The sample platen of our evaporator is used in two places, and one stem has to serve both. Design that stem; we need 40 a year.

**Platen.** Ø96, with a reamed hole Ø5.97 × 9 mm deep in its hub. The stem stays in it for good, and a Ø1.5 hole through the sample face lets the air out from under it. From the hole's floor to the sample face is 4 mm, and clip screws stand 3.1 mm proud of that face.

**Hanging over the source.** The stem slides in a Ø6 hole through an arm 12 mm thick and is locked by a thumb screw. A 10 mm high collar sits on it above the arm. Users want to lower the platen by 20 mm or more.

**Turning, face up.** Heights are from the chamber floor. The stem drops through the Ø6 bore of a spindle, whose top is at 47 mm, onto a socket floor at 12 mm, and a set screw in the spindle locks it, so that it turns with the stage. The source bars' underside is at 81 mm; they can be slid up their posts to make room for samples. The stage turns at 20 rpm with samples up to 1 kg anywhere on the platen.

All of this is in high vacuum, without grease.

One end must never come loose and the rest must slide by hand, in holes that differ by only 0.03 mm. Ground 304 bar of Ø6 gives both: I saw it to length, leave 9 mm at full size to press into the Ø5.97 hole, and grind the remainder to Ø5.95 for the Ø6 holes. Each end has a chamfer of 0.3 mm × 45°, because a square Ø6 end is 0.03 mm too big to start cleanly in a Ø5.97 hole, and a square sawn end catches at the mouths of the Ø6 holes. The pressed end starts at Ø5.4, and 8.7 mm of its 9 mm are left at full size to grip.

The length is 60 mm. On the turning stage the clip screws then reach 12 + 60 + 4 + 3.1 = 79.1 mm, 1.9 mm under the source bars. A stem of 62 mm would touch them. The sample face is at 76 mm, so for any sample thicker than 5 mm the bars must first be slid up: 1 kg of steel is about 18 mm thick even if it covers the whole platen. The hub stays 16 mm above the spindle. Under the arm, hub, arm and collar use 9 + 12 + 10 = 31 mm, so 29 mm is left for setting the height.

The worst load is a 1 kg sample at the platen's edge. It bends the stem with 10 N · 48 mm = 480 N mm, or 480/20.7 = 23 MPa on Ø5.95, which 304 carries easily.

The part in OpenSCAD (millimetres):

```openscad
// Platen stem. Ground bar, h6, pressed into the platen; the rest is ground down to slide in the arm and in the stage spindle.
// z = 0 is the pressed end, on the floor of the platen's hole; on the turning stage this end is up.

$fn = 96;

STEM_D = 6;
PLATEN_T = 4;
PLATEN_STEM_L = 60;
PLATEN_HUB = [16, 13];
GROUND_PLAY = 0.05;
STEM_CHAMFER = 0.3;  // at 45 degrees, on both ends: the lead into the platen's hole, and into the arm and the spindle

pressed_r = STEM_D / 2;
sliding_r = (STEM_D - GROUND_PLAY) / 2;
pressed_l = PLATEN_HUB[1] - PLATEN_T;

// Half section (r, z), turned about the stem's axis
rotate_extrude()
    polygon([
        [0, 0],
        [pressed_r - STEM_CHAMFER, 0],
        [pressed_r, STEM_CHAMFER],
        [pressed_r, pressed_l],
        [sliding_r, pressed_l],
        [sliding_r, PLATEN_STEM_L - STEM_CHAMFER],
        [sliding_r - STEM_CHAMFER, PLATEN_STEM_L],
        [0, PLATEN_STEM_L]
    ]);
```
